When a leaf spring flattens it grows longer, so one end must swing. Pairs of these parts link that end to the frame on a tractor's rear axle, one on each side of the spring; 600 a year.

- Two M16 bolts, parallel and 105 mm apart, the frame's above the spring's.
- At the frame each bolt clamps the pair on a hardened sleeve, 20 mm outside and 84 long. The spring's own bush is 83.8 long.
- The frame member between the pair is 80 mm wide.
- Worst load: 14.4 kN pushing up from the spring's end, shared by the pair.
- Dirt, salt and constant small movement. The bearing surfaces are in the sleeves and the spring, not here.

Each plate carries half of 14.4 kN, so 7.2 kN, straight along the line between its bolts. A flat link with round ends does that without bending, and needs only a laser.

I make it 50 mm wide and 8 thick in S355. The load presses it together between the bolts, where 400 mm² take it with 18 MPa. The bolt presses on the hole with about 56 MPa. This leaves plenty for sideways pushes in bends.

The holes are plain clearance, because nothing is meant to turn in them: at the frame the bolt clamps the plate against the sleeve, and the sleeve does the turning; at the other end the spring's own bush does. On 84 mm sleeves the pair runs 2 mm clear of the frame member on each side. Both ends are alike, so the plate can't be fitted the wrong way round.

CAD program (CadQuery, mm):

```python
"""Rear shackle."""

import cadquery as cq

EYE_BOLT = 16
HANGER_T = 8
REAR = dict(eye_z=495, rail_z=600)


def link(length, width, hole, thickness):
    return (
        cq.Workplane("XY")
        .center(length / 2, 0)
        .slot2D(length + width, width)
        .pushPoints([(-length / 2, 0), (length / 2, 0)])
        .circle(hole / 2)
        .extrude(thickness)
    )


def make_rear_shackle():
    return link(REAR["rail_z"] - REAR["eye_z"], 50, EYE_BOLT + 0.5, HANGER_T)


result = make_rear_shackle()
```
